Fitters need to get at the air valves in a box on a lifting arm's head. This is the removable cover over its outer side, front and underside. A fixed strip already closes the rear and the roof.

Datum: forward/up in mm, with depth measured outward from the valve plate's back face.

- The strip's outer edge ends at depth 83.5. Its outside runs up the rear at forward -238, turns at 16 mm radius to a level top at 1438, and slopes down 13 degrees from forward -164. The strip ends at forward 89 in front and at up 1075 at the rear.
- The valve plate's flanges have outer faces at forward 90.5 and up 1073.5. Their M5 threads are at depth 22: up 1120 and 1330 in front, forward -140 and 40 below.
- A lug, 150 x 24 x 5 mm and made separately, is welded to the lid's inside under the sloping roof. Two M5 screws through the strip hold it, at forward -129 and -21, depth 71.5.
- Valves and tubes reach depth 82.
- It must keep dust off and come away outward in one piece.
- 200 a year.

One folded sheet does all three sides. I use 1.5 mm DC01, which folds cleanly and is stiff enough for a cover that carries nothing.

The side face follows the strip's outline and closes against its edge, so its inside lies at depth 83.5 and clears the tubes by 1.5 mm. Two flanges, 85 mm deep overall, run along the front and the bottom and slide over the valve plate's flanges. There is no flange at the rear or top, since the strip closes those, and so the lid pulls straight outward once its screws are out. The lug holds the free upper edge to the strip.

The screw holes are 6.5 mm for M5. That takes up the folding error of two sheet parts that must meet on two faces at once. The bends stop 1 mm short of the point where their edges cross, so each can be bent freely. Flanges that ended there too would leave a 3.5 mm slit along their depth at the corner, and let dust in. So each flange runs 2 mm further towards the corner past its bend, which leaves a gap of 0.7 mm and still lets each bend freely. That gap, and the hole of about 2 mm that stays between the ends of the bends, are welded shut from outside, over the flanges' full depth.

The strip's ends stand about 1.5 mm clear of the flanges, which would let dust in as well. Foam strip, 6 mm wide and 3 mm thick, closes them: it is stuck to the flanges' insides at the strip's two ends, clear of the valve plate. In front it stands 1 mm above the flange's upper edge, because the strip's end lies 0.7 mm higher than that edge. The foam's inner ends are cut at a slant, so that they slide onto the strip as the lid is pushed on. The part is laser-cut and folded, has its corner welded shut and its lug welded on, and is then painted. The foam goes on last.

CAD program (CadQuery, mm):

```python
"""Left lid. x is forward and y is up, as in the brief; z runs inward from the outer face, so the brief's depth is 85 - z."""

import math
import cadquery as cq

CLEAR = {5: 5.5, 6: 6.6, 8: 9, 10: 11, 12: 13.5, 20: 22}  # clearance holes, ISO 273

SHEET = 1.5
BOX_REAR, BOX_FRONT, BOX_BOTTOM, BOX_TOP, BOX_IN, BOX_OUT = -238, 92, 1072, 1438, 85, 170
BOX_RIDGE, BOX_SLOPE, BOX_ROUND = -164, 13, 16
BOX_BROW = BOX_TOP - (BOX_FRONT - BOX_RIDGE) * math.tan(math.radians(BOX_SLOPE))
BOX_SCREWS_FRONT, BOX_SCREWS_BOTTOM, BOX_SCREW_Y = (1120, 1330), (-140, 40), 107


def fold(start, end, thickness, height, radius=None):
    """Bend and leg of a flange that rises right of the edge from start to end.

    The inside radius is one thickness, unless given."""
    radius = radius or thickness
    outside = radius + thickness
    along = (cq.Vector(*end) - cq.Vector(*start)).normalized()
    plane = cq.Plane(origin=cq.Vector(*start), xDir=along.cross(cq.Vector(0, 0, 1)), normal=along * -1)
    half = math.sqrt(0.5)
    return (
        cq.Workplane(plane)
        .moveTo(0, 0)
        .threePointArc((outside * half, outside - outside * half), (outside, outside))
        .lineTo(outside, height)
        .lineTo(radius, height)
        .lineTo(radius, outside)
        .threePointArc((radius * half, outside - radius * half), (0, thickness))
        .close()
        .extrude(-math.dist(start, end))
    )


front, bottom, width = BOX_FRONT - 2 * SHEET, BOX_BOTTOM + 2 * SHEET, BOX_OUT - BOX_IN
run_on, leg = 2, width - 2 * SHEET  # how far each flange runs on towards the corner past its bend, and its depth there
front_top = BOX_TOP - (front - BOX_RIDGE) * math.tan(math.radians(BOX_SLOPE))

part = (
    cq.Workplane("XY")
    .polyline([(BOX_REAR, bottom), (front, bottom), (front, front_top), (BOX_RIDGE, BOX_TOP), (BOX_REAR, BOX_TOP)])
    .close()
    .extrude(SHEET)
    .edges(cq.selectors.NearestToPointSelector((BOX_RIDGE, BOX_TOP, SHEET / 2)))
    .fillet(2 * SHEET)
    .edges(cq.selectors.NearestToPointSelector((BOX_REAR, BOX_TOP, SHEET / 2)))
    .fillet(BOX_ROUND)
)
part = part.union(fold((BOX_REAR, bottom), (front - 1, bottom), SHEET, width))
part = part.union(fold((front, bottom + 1), (front, BOX_BROW), SHEET, width))
part = part.union(
    cq.Workplane("XY", origin=(front - 1, BOX_BOTTOM, 2 * SHEET)).box(run_on, SHEET, leg, centered=False)
)
part = part.union(
    cq.Workplane("XY", origin=(BOX_FRONT - SHEET, bottom + 1 - run_on, 2 * SHEET)).box(SHEET, run_on, leg, centered=False)
)  # the 0.7 mm left between the two is welded shut

# Holes for the cover screws through the front and bottom flanges
diameter, height, depth = CLEAR[5] + 1, BOX_OUT - BOX_SCREW_Y, 5
part = part.cut(
    cq.Workplane("YZ", origin=(BOX_FRONT, 0, 0))
    .pushPoints([(y, height) for y in BOX_SCREWS_FRONT])
    .circle(diameter / 2)
    .extrude(-depth)
)
part = part.cut(
    cq.Workplane("XZ", origin=(0, BOX_BOTTOM, 0))
    .pushPoints([(x, height) for x in BOX_SCREWS_BOTTOM])
    .circle(diameter / 2)
    .extrude(-depth)
)

result = part
```
